The user's fingers turn this ring to set one letter of a cryptex's word. It goes round an inner ring with 26 round flutes of radius 1.6 mm, centred 24.2 mm off axis at the top. The crests between them have a radius of 23.5 mm at the top and taper inward by 1.8 degrees toward the bottom. It sits in a 9.6 mm space between two flanges 48.6 mm across, and must stay free between them, because they carry the lock's load. The owner takes it off by hand and puts it back in any of the 26 positions to change the word. Turning takes up to 0.15 N m. The lock lies on end rims 54 mm across, and the ring must stay clear of the table. It is seen and handled all the time, and 300,000 are needed a year.

Turning the inner ring takes little force: 0.15 N m at a radius of 23 mm is about 6.5 N. So one rib in one flute is enough, and it fits any of the 26. The rib has a radius of 1.45 mm, which leaves 0.15 mm all round in the flute, and the bore follows the crests' taper with the same clearance. The ring slips on and off by hand.

It is zinc, die cast along the axis, then plated bright. The rib and the 26 outside grooves run along the pull, so a plain die makes them. The grooves are 0.45 mm deep and part the rim into fields about 5 mm wide, which also gives the fingers some grip. The fields are plain; the letters are still to be added.

At 9.4 mm wide, the ring has 0.2 mm to spare between the flanges. It is 50 mm across, so it stands 0.5 to 0.7 mm proud of them for the fingers, yet clears the table by 2 mm. The wall is 1.35 to 1.5 mm between the grooves.

CAD program (CadQuery, mm):

```python
"""Letter ring."""

from math import radians, tan
import cadquery as cq


def lean(depth, angle):
    return depth * tan(radians(angle))


DRAFT_OUT = 1
DRAFT_IN = 1.8
PLAY = 0.15
FIELDS = 26
DIAL_PITCH = 12.5
DIAL_GAP = 0.1
FIELD, DIAL_H = 360 / FIELDS, DIAL_PITCH - DIAL_GAP
RING_R, RING_W = 25, 9.4  # the outside has draft
TICK_W, TICK_DEPTH = 0.7, 0.45
FLANGE_T = 2.8
FLUTED_W = DIAL_H - FLANGE_T
CREST_R, FLUTE_R, FLUTE_AT = 23.5, 1.6, 24.2


def flute(radius):
    """A round bar along the inner ring's drafted side, up to its flange."""
    way = cq.Vector(lean(FLUTED_W, DRAFT_IN), 0, FLUTED_W)
    outline = cq.Workplane("XY").moveTo(FLUTE_AT - way.x, 0).circle(radius).val()
    return cq.Workplane(obj=cq.Solid.extrudeLinear(outline, [], way))


spread = lean(RING_W, DRAFT_IN)
# one rib stays, which keys the ring in a flute
bore = cq.Workplane(
    obj=cq.Solid.makeCone(CREST_R + PLAY - spread, CREST_R + PLAY, RING_W)
).cut(flute(FLUTE_R - PLAY))

tick_x = RING_R - TICK_DEPTH - lean(RING_W + 1, DRAFT_OUT)
tick_floor = TICK_W - lean(2 * TICK_DEPTH, 30)
tick_outline = (
    cq.Workplane("XY", origin=(0, 0, -1))
    .polyline([
        (tick_x, -tick_floor),
        (tick_x + 2 * TICK_DEPTH, -TICK_W),
        (tick_x + 2 * TICK_DEPTH, TICK_W),
        (tick_x, tick_floor),
    ])
    .close()
    .val()
)
tick = cq.Solid.extrudeLinear(
    tick_outline, [], cq.Vector(lean(RING_W + 2, DRAFT_OUT), 0, RING_W + 2)
)
ticks = (
    cq.Workplane("XY")
    .polarArray(0, FIELD / 2, 360, FIELDS)
    .eachpoint(lambda loc: tick.moved(loc))
)

ring = (
    cq.Workplane(obj=cq.Solid.makeCone(RING_R - lean(RING_W, DRAFT_OUT), RING_R, RING_W))
    .cut(bore)
    .cut(ticks)
)

result = ring
```
